One arm of a scissor lift's lower stage. Datum: the roller's axis at the foot, with x along the line of pivots and z square to it, upward.

- Foot: roller 60 mm across and 31 wide, on an M12 bolt, with a 32.9 mm sleeve clamped between the arm's sides. Its track lies 30 mm below the axis.
- Pivot bosses, 45 mm outside: x = 550 and 1100.
- Threaded bosses for the pin keepers, 16 mm: x = 587 and 1063.
- A 100 x 60 mm cross beam is welded to the inner side at x = 65, z = 5.
- A stowed prop's M10 bolt tip enters from outside at x = 154, z = -18.8.

The arm swings from 5.9 to 50.6 degrees. Sideways there is 50 mm of room. At worst the rams pull it lengthwise with 33.5 kN and bend it with 1.2 kN m, 100,000 times. 1000 a year.

Bending and pull together call for a closed section. In 80 x 40 mm S355 tube, 4 mm walls would work at about 110 N/mm²; 6 mm brings that to about 80, which suits welds that are cycled this often.

The line of pivots runs 1 degree askew to the tube, so the roller's axis lies 9.6 mm below the tube's middle. Left square, the tube's underside would reach 30.4 mm below that axis and foul the track. I cut it away from 80 mm before the axis, to a nose of 22 mm radius.

The tube is sawn, then its ends, holes and fork are milled. The fork is 33 mm wide for roller and sleeve, and leaves 3.5 mm cheeks. The 45 mm holes at the top end are bevelled 5 mm on both sides, so that the boss is welded through both walls. An 11 mm hole takes the prop's bolt.

CAD program (OpenSCAD, mm):

```openscad
// Lower outer arm. The origin is the middle pivot, 550 mm from the roller's axis; x runs along the tube, 1 degree off the line of pivots.

$fn = 96;
eps = 0.01;

SIDES = [-1, 1];
CLEAR_10 = 11;  // screw holes; M12 is a close fit
CLEAR_12 = 12.2;
ARM_PITCH = 1100;
HALF = ARM_PITCH / 2;
ARM_H = 80;
ARM_W = 40;
HEAVY_WALL = 6;  // of the four arms that the rams push
HEAVY_R = 8;
FORK_W = 33;  // milled between the walls of every arm, from its foot pin
FORK_DEPTH = 36;
FORK_TOP = 28;
FORK_R = 6;
ARM_SKEW = 1;  // between the pins' line and the tube
ARM_NOSE = 22;  // foot end: radius, length of the cuts below and above
ARM_TAPER = 80;
ARM_HEEL = 5;
ARM_OVER = 30;  // stage end
ARM_CHAMFER = 34;
BOSS_D = 45;
BOSS_BEVEL = 5;  // round the heavy arms' stage bosses, which are welded through both walls and ground flush outside
KEEPER_REACH = 37;
KEEPERS_AT = [KEEPER_REACH, HALF - KEEPER_REACH];
KEEPER_BOSS_D = 16;
PROP_DROOP = 4;
STOW_AT = [155, -8];

// x and z of a place on a frame that rises toward +x at that angle.
function swung(along, above, angle) =
    [along * cos(angle) - above * sin(angle), along * sin(angle) + above * cos(angle)];

// Places along the pins' line, above it, diameter
PIN_HOLES = [[-HALF, 0, CLEAR_12], [0, 0, BOSS_D], [HALF, 0, BOSS_D]];
KEEPER_HOLES = [for (at = KEEPERS_AT) [at, 0, KEEPER_BOSS_D]];
STOW = swung(STOW_AT[0], STOW_AT[1], -PROP_DROOP);
STOW_HOLE = [STOW[0] - HALF, STOW[1] + (CLEAR_10 - 10) / 2, CLEAR_10];  // the prop's bolt rests on its lower side

module rounded_rectangle(width, height, radius) {
    offset(r = radius)
        square([width - 2 * radius, height - 2 * radius], center = true);
}

// A round nose at the foot end; at the stage end, the corner further from the pin is cut off.
module arm_outline() {
    end = HALF + ARM_OVER;
    top = ARM_H / 2;
    hull() {
        translate(swung(-HALF, 0, ARM_SKEW))
            circle(ARM_NOSE);
        polygon([
            [ARM_TAPER - HALF, -top],
            [end - ARM_CHAMFER, -top],
            [end, ARM_CHAMFER - top],
            [end, top],
            [ARM_HEEL - HALF, top]
        ]);
    }
}

// The foot end lies at -x and its track below. holes: those beside the pins'.
module arm(holes = [], wall = HEAVY_WALL, radius = HEAVY_R) {
    difference() {
        intersection() {
            rotate([90, 0, 90])
                linear_extrude(2 * (HALF + ARM_OVER + 1), center = true)
                    difference() {
                        rounded_rectangle(ARM_W, ARM_H, radius);
                        rounded_rectangle(ARM_W - 2 * wall, ARM_H - 2 * wall, radius - wall);
                    }
            rotate([90, 0, 0])
                linear_extrude(2 * ARM_W, center = true)
                    difference() {
                        arm_outline();
                        for (hole = concat(PIN_HOLES, holes))
                            translate(swung(hole[0], hole[1], ARM_SKEW))
                                circle(d = hole[2]);
                    }
        }
        translate([FORK_DEPTH - HALF - ARM_H, 0, FORK_TOP - ARM_H / 2])
            rotate([90, 0, 90])
                linear_extrude(ARM_H)
                    rounded_rectangle(FORK_W, ARM_H, FORK_R);
    }
}

holes = concat(KEEPER_HOLES, [STOW_HOLE]);
boss = swung(HALF, 0, ARM_SKEW);

difference() {
    arm(holes);
    for (s = SIDES)
        translate([boss[0], s * (ARM_W / 2 - HEAVY_WALL), boss[1]])
            rotate([-90 * s, 0, 0])
                cylinder(
                    h = HEAVY_WALL + eps,
                    r1 = BOSS_D / 2 + BOSS_BEVEL - HEAVY_WALL,
                    r2 = BOSS_D / 2 + BOSS_BEVEL + eps
                );
}
```
